- Covers the rotor of a flail mower and ties its head together.
- Datum: rotor axis. The blades sweep a radius of 151 mm, and throw stones at up to 45 m/s.
- Side walls: inner faces 1,031 mm apart, welded to the hood's ends.
- A 40 × 50 mm box beam lies behind, its front face 202 mm behind the axis and its top 102 mm above. It is welded to the hood. The head's hinge and lift brackets are welded to the hood just above it.
- Skirts hang at the rear on seven M6 screws, 160 mm apart, 15 mm below the axis.
- Front flaps hang on a rod 282 mm ahead and 32 mm below. Their curls have an outside radius of 8.4 mm.
- Wet grass sticks to it. 300 a year.

Beam, skirts and flaps all run straight across the head, so one sheet with parallel folds does it. I use 3.04 mm S235, laser cut and folded four times into five flats. The sheet is about 770 mm long before folding.

The rear wall stands against the beam, and its first fold lies level with the beam's top, so both edges can be welded. From there the hood slopes up, runs level 187 mm above the axis and falls toward the front. The blades come closest under the front slope, at 31 mm. They have 33 mm under the top and 48 mm at the rear wall.

The front wall ends 19 mm below the axis, 4.6 mm above the flaps' curls, so they swing freely. The seven screw holes are cut in the flat sheet. Open front and rear edges are broken by 0.3 mm, by hand, because hands reach them. Whether the sheet stops stones has to be shown by a throwing test.

The model, in FreeCAD:

```python
"""Hood. x to the right from the head's middle, y forward, z up; the rotor axis lies at y = 1102, z = 170."""

import math
import FreeCAD as App
import Part
from FreeCAD import Vector

SHEET = 3.04  # 11 gauge
STRONG = 6.35  # 1/4 inch
BEND_R = {SHEET: 3.2, STRONG: 8}
EDGE_BREAK = 0.3  # on open cut edges: drawn where it is dressed by hand; left undrawn where the mill or the tumbler makes it
CLEAR = {3: 3.4, 4: 4.5, 5: 5.5, 6: 6.6, 8: 9, 10: 11}  # ISO 273, medium
HEAD_HALF = 522  # over the end plates
HOOD_HALF = HEAD_HALF - STRONG
HOOD_LINE = [(900, 138), (900, 272), (1005, 357), (1135, 357), (1386, 252), (1386, 151)]
SKIRT_BOLTS = [(160 * k, 155) for k in range(-3, 4)]  # x, z


def outline(points):
    """A face through (y, z) corners; (y, z, r) rounds that corner."""
    ends, edges = [], []
    for k, p in enumerate(points):
        a, b, c = (Vector(0, q[0], q[1]) for q in (points[k - 1], p, points[(k + 1) % len(points)]))
        if len(p) < 3:
            ends.append((b, b))
            continue
        u, v = (a - b).normalize(), (c - b).normalize()
        half = u.getAngle(v) / 2
        ends.append((b + u * (p[2] / math.tan(half)), b + v * (p[2] / math.tan(half))))
        middle = b + (u + v).normalize() * (p[2] / math.sin(half) - p[2])
        edges.append(Part.Arc(ends[-1][0], middle, ends[-1][1]).toShape())
    edges += [Part.makeLine(ends[k - 1][1], ends[k][0]) for k in range(len(ends))]
    return Part.Face(Part.Wire(Part.sortEdges(edges)[0]))


def bent(line, t):
    """The section of a folded sheet: one skin runs through the corners of line, the metal lies to its right."""
    r = BEND_R[t]
    p = [Vector(y, z, 0) for y, z in line]
    right = [Vector((b - a).y, -(b - a).x, 0).normalize() for a, b in zip(p, p[1:])]
    start, end = p[0] + right[0] * t, p[-1] + right[-1] * t
    near, far = [line[0]], [(start.x, start.y)]
    for corner, u, v in zip(p[1:], right, right[1:]):
        outside = u.cross(v).z < 0
        inner = corner + (u + v) * (t / (1 + u.dot(v)))
        near.append((corner.x, corner.y, r + t * outside))
        far.append((inner.x, inner.y, r + t * (not outside)))
    return outline([*near, line[-1], (end.x, end.y), *far[::-1]])


def hood_blank():
    section = bent(HOOD_LINE, SHEET)
    section.translate(Vector(-HOOD_HALF, 0, 0))
    hood = section.extrude(Vector(2 * HOOD_HALF, 0, 0))
    holes = [
        Part.makeCylinder(CLEAR[6] / 2, SHEET, Vector(x, HOOD_LINE[0][0], z), Vector(0, 1, 0))
        for x, z in SKIRT_BOLTS
    ]
    return hood.cut(holes)


blank = hood_blank()
is_open = lambda p: any(math.dist((p.y, p.z), end) < SHEET + 0.01 for end in (HOOD_LINE[0], HOOD_LINE[-1]))

# the long edges of the two open ends
open_edges = [e for e in blank.Edges if e.Length > HOOD_HALF and is_open(e.CenterOfMass)]
result = blank.makeChamfer(EDGE_BREAK, open_edges)
Part.show(result)
```
